- Hub of the wheel that throws table tennis balls; a rubber tyre is vulcanised onto it.
- Finished tread: 48 mm across, 12 mm wide, with about 4 mm of rubber under it. The rubber also wraps the rim, and reaches in to 29 mm across.
- Shaft: brass, 6 mm, 12 mm long up to a collar. From the free end a flat runs 8 mm along it, 2.4 mm from the axis. A washer and screw clamp the wheel against the collar.
- Speed: up to 24,000 rpm; torque 0.009 N m at most.
- Has to come through the tyre's hot pressing without losing its shape.
- 3,000 a year.

At 24,000 rpm the tyre tries to leave. Four millimetres of rubber at a 22 mm radius pull outward with 1,000 x 0.004 x 2,513² x 0.022 = 0.56 MPa all round. Bonding alone is a risk, so 16 holes of 2.6 mm pierce the web just under the rim; the rubber flows round the rim and through them, and locks itself.

The rim is 40 mm across, 8 wide and 2.2 thick. It carries 12 mm of rubber on 8 mm of width, so the tread's pull gives it about 0.56 x 12 / 8 x 22 / 2.2 = 8.4 MPa. The rubber beside and under the rim, some 40 mm² of section at a 17 mm radius, adds 1,000 x 2,513² x 0.017² x 40 / 17.6 = 4.1 MPa, and the rim's own mass 3.4 MPa: 16 MPa in all. Glass-filled nylon has far more strength than that, and it keeps its shape in the hot press.

A 2.4 mm web joins rim and hub in the middle plane, where the mould parts, so both sides are alike for balance, but for the hub's length. The hub is 12.2 mm long and stands 0.2 mm past the shaft's free end, so that the washer always presses on it. With a hub of 12 mm, the same as the shaft, a moulding only 0.1 mm short would let the washer stop on the shaft's end, and the wheel would stay loose. Its 6.06 mm bore has a flat for the torque, and the flat stops short of the collar's end, so the wheel only goes on one way.

The part in FreeCAD (millimetres):

```python
"""Wheel core, about the middle of its rim; the shaft's free end lies toward -z and its collar toward +z."""

import math
import FreeCAD as App
import Part
from FreeCAD import Vector

WHEEL_D = 48
WHEEL_W = 12
TYRE_T = 4
RIM_W = 8
RIM_T = 2.2
WEB_T = 2.4
KEY_R, KEY_D, KEYS = 16.3, 2.6, 16
SHAFT_D = 6
SHAFT_FLAT = 2.4
SHAFT_FLAT_L = 8
HUB_PROUD = 0.2  # the hub stands past the shaft's free end, so that the washer clamps it


def turned(corners):
    """An outline of (radius, place along the axis), revolved."""
    points = [Vector(u, 0, v) for u, v in corners]
    face = Part.Face(Part.makePolygon(points + points[:1]))
    return face.revolve(Vector(0, 0, 0), Vector(0, 0, 1), 360)


r, w = WHEEL_D / 2 - TYRE_T, WHEEL_W / 2
half = [(5.2, w), (5.4, WEB_T / 2), (r - RIM_T, WEB_T / 2), (r - RIM_T + 0.1, RIM_W / 2), (r - 0.1, RIM_W / 2)]
core = turned([(0, w), *half, (r, 0), *((u, -v) for u, v in reversed(half[1:])), (half[0][0], -w - HUB_PROUD), (0, -w - HUB_PROUD)])

# the four edges of the rim
rim_edges = [e for e in core.Edges if abs(abs(e.CenterOfMass.z) - RIM_W / 2) < 0.01]
core = core.makeFillet(0.6, rim_edges)

# the bore, with the shaft's flat
bore = Part.makeCylinder((SHAFT_D + 0.06) / 2, 14, Vector(0, 0, -7))
flat_x, flat_top = SHAFT_FLAT + 0.04, SHAFT_FLAT_L - w - 0.3
bore = bore.cut(Part.makeBox(5 - flat_x, 10, flat_top + 8, Vector(flat_x, -5, -8)))

keys = []
for k in range(KEYS):
    angle = 2 * math.pi * k / KEYS
    keys.append(Part.makeCylinder(KEY_D / 2, WHEEL_W, Vector(KEY_R * math.cos(angle), KEY_R * math.sin(angle), -w)))

result = core.cut([bore, *keys])
Part.show(result)
```
